The output of a robot's largest joint must connect its gear to the neighbouring link. z = 0 is the link's face, positive into the joint.

- Link: bore 120 mm, 6 mm deep. Ten M6 hexagon screws on a 134 mm circle, at 18° and every 36°, with 11 mm washers. They are only loosened when the joint comes off, and are reached from outside below z = 10, where the housing begins. A radial M3 screw at 0°, z = −3, secures the angle.
- Gear: ring 110 mm across with its face at z = 14.5. Sixteen M5 × 25 cap screws on a 100 mm circle, at 11.25° and every 22.5°.
- A 47 × 7 mm ball bearing ends at z = 14.5, with a wave spring 1.6 mm high under it.
- A 26 mm wire tube is bonded in the centre.
- A lip seal runs on 120 mm, z = 10 to 15. A cover ring needs a 147.6 mm land at the rim.
- Bending 257 N m, 330 in motion; torque 330 N m.
- 6,000 a year.

Bearing seat, gear pilot, seal track and spigot must all run true, so the piece is turned from both ends in 6061-T6. Keyholes are milled and the whole is anodised.

The 3.5 mm rim carries ten keyholes, 12 mm wide with 6.6 mm slots, so it passes over the loosened screws and locks after an 8.6° twist. Heads and spanner have 6.5 mm behind it.

Bending is worst where the rim meets the neck. The neck is turned to 115.5 mm, which makes room for root radii of 3 mm: they end at 60.75 mm from the axis, and the keyholes begin at 61. I estimate ±44 MPa there, ±56 in motion, still to be tested.

A 5 mm deep annular pocket sinks the M5 heads. The web under them is 14.5 mm, so 10.5 mm of each screw grips the gear. A recess of 1.5 mm centres the gear ring. The bearing's seat is 8.6 mm deep, for bearing and spring together.

CAD program (FreeCAD, mm):

```python
"""Large output flange."""

import math
import FreeCAD as App
import Part
from FreeCAD import Vector

PILOT_PLAY = 0.15
EDGE = 0.5
COUPLING_SCREWS = 10
SPIGOT = 5
SPIGOT_WALL = 3
NOTCH = 3.1
SLIDE_LIP = 1.2
SEAM_STEP = 1.7  # the cover ring's land lies this far under the housing's skin
PLUG_WALL = 4
HUB_RELIEF, HUB_FILLET = 4.5, 3  # the neck's diameter is this much under the pilot's, so that its root radius clears the keyholes

# the seam's coupling: z = 0 is the port's face, +x the alignment screw
rim_d, circle, pilot = 150, 134, 120
wide, slot, rim, gap = 12, 6.6, 3.5, 6.5  # keyhole: wide end, slot, rim, gap for the spanner
twist = math.degrees(2 * 10 / circle)
angles = [(k + 0.5) * 360 / COUPLING_SCREWS for k in range(COUPLING_SCREWS)]

OUTPUT_SCREWS = 16
GEAR_PILOT = 1.5
BEARING_WIDTH = 7
WAVE_ROOM = 1.6

d = 151
hub = 14.5
m = 5
spline_d, spline_circle = 110, 100
tube = 25
bearing = tube + 22
seam_land = d - 2 * SEAM_STEP


def polar(r, angle, z=0):
    return Vector(r * math.cos(math.radians(angle)), r * math.sin(math.radians(angle)), z)


def lands(z, *steps, bore=False, edge=EDGE):
    """An outline of (diameter, z) from z upward through steps of (diameter, up to z), with a lead-in on each corner that stands out."""
    way, points = (-1 if bore else 1), []
    for k, (d, end) in enumerate(steps):
        first, last = (min(edge, 0.3 * way * (d - steps[n][0])) if 0 <= n < len(steps) else edge for n in (k - 1, k + 1))
        points += [(d - 2 * way * first, z), (d, z + first)] if first > 0 else [(d, z)]
        points += [(d, end - last), (d - 2 * way * last, end)] if last > 0 else [(d, end)]
        z = end
    return points


def section_point(d, z):
    return Vector(-d / 2, 0, z)


def neck_point(z, angle):
    """A point on a root radius of the neck, whose centre lies at z."""
    p = polar(HUB_FILLET, angle)
    return section_point(pilot - HUB_RELIEF + 2 * HUB_FILLET + 2 * p.x, z + p.y)


def flange_section():
    """The face that revolves into the flange, with the pocket and the room for the screw heads behind the rim."""
    floor, top, edge = hub - BEARING_WIDTH - WAVE_ROOM, hub + GEAR_PILOT, 0.3
    outside = lands(-SPIGOT, (pilot - PILOT_PLAY, 0), (rim_d, rim - SLIDE_LIP), (seam_land, rim), edge=edge)
    inside = lands(-SPIGOT, (tube + 1, floor), (bearing, hub), (spline_d, top), bore=True)
    pocket_d, pocket_core = pilot - 2 * SPIGOT_WALL, tube + 11
    pocket = [(pocket_d, -SPIGOT), (pocket_d, 0), (pocket_core, 0), (pocket_core, -SPIGOT)]

    # the neck's root radii; the upper one runs out at the pilot's diameter
    low, high = rim + HUB_FILLET, rim + gap - HUB_FILLET
    runout = 180 - math.degrees(math.acos((HUB_FILLET - HUB_RELIEF / 2) / HUB_FILLET))
    root_start, root_end = neck_point(low, 270), neck_point(low, 180)
    upper_start, upper_end = neck_point(high, 180), neck_point(high, runout)

    points = [root_start]
    points += [section_point(*p) for p in outside[::-1] + pocket + inside]
    points += [section_point(pilot - 2 * edge, top), section_point(pilot, top - edge), upper_end]
    edges = Part.makePolygon(points).Edges
    edges.append(Part.Arc(upper_end, neck_point(high, (180 + runout) / 2), upper_start).toShape())
    edges.append(Part.LineSegment(upper_start, root_end).toShape())
    edges.append(Part.Arc(root_end, neck_point(low, 225), root_start).toShape())
    return Part.Face(Part.Wire(edges))


def keyhole():
    """A keyhole of the rim, with its wide end on +x."""
    r = circle / 2
    outer, inner = r + slot / 2, r - slot / 2
    # where the slot's sides run into the wide end
    a_outer, a_inner = (-math.degrees(math.acos((q * q + r * r - (wide / 2) ** 2) / (2 * q * r))) for q in (outer, inner))
    edges = [
        Part.Arc(polar(outer, a_outer), polar(outer, (a_outer - twist) / 2), polar(outer, -twist)).toShape(),
        Part.Arc(polar(outer, -twist), polar(r, -twist) + polar(slot / 2, -twist - 90), polar(inner, -twist)).toShape(),
        Part.Arc(polar(inner, -twist), polar(inner, (a_inner - twist) / 2), polar(inner, a_inner)).toShape(),
        Part.Arc(polar(inner, a_inner), Vector(r, wide / 2, 0), polar(outer, a_outer)).toShape(),
    ]
    face = Part.Face(Part.Wire(edges))
    face.translate(Vector(0, 0, -1))
    return face.extrude(Vector(0, 0, rim + 2))


flange = flange_section().revolve(Vector(0, 0, 0), Vector(0, 0, 1), 360)

# the keyholes of the rim, and the notch in its spigot for the alignment screw
hole = keyhole()
cuts = [hole.rotated(Vector(0, 0, 0), Vector(0, 0, 1), a + twist) for a in angles]
notch_length = 2 * PLUG_WALL + 2
cuts.append(Part.makeBox(notch_length, NOTCH, SPIGOT, Vector(pilot / 2 - notch_length / 2, -NOTCH / 2, -1 - SPIGOT)))

for k in range(OUTPUT_SCREWS):
    cuts.append(Part.makeCylinder((m + 0.5) / 2, hub + 2, polar(spline_circle / 2, (k + 0.5) * 360 / OUTPUT_SCREWS, -1)))

result = flange.cut(cuts).removeSplitter()
Part.show(result)
```
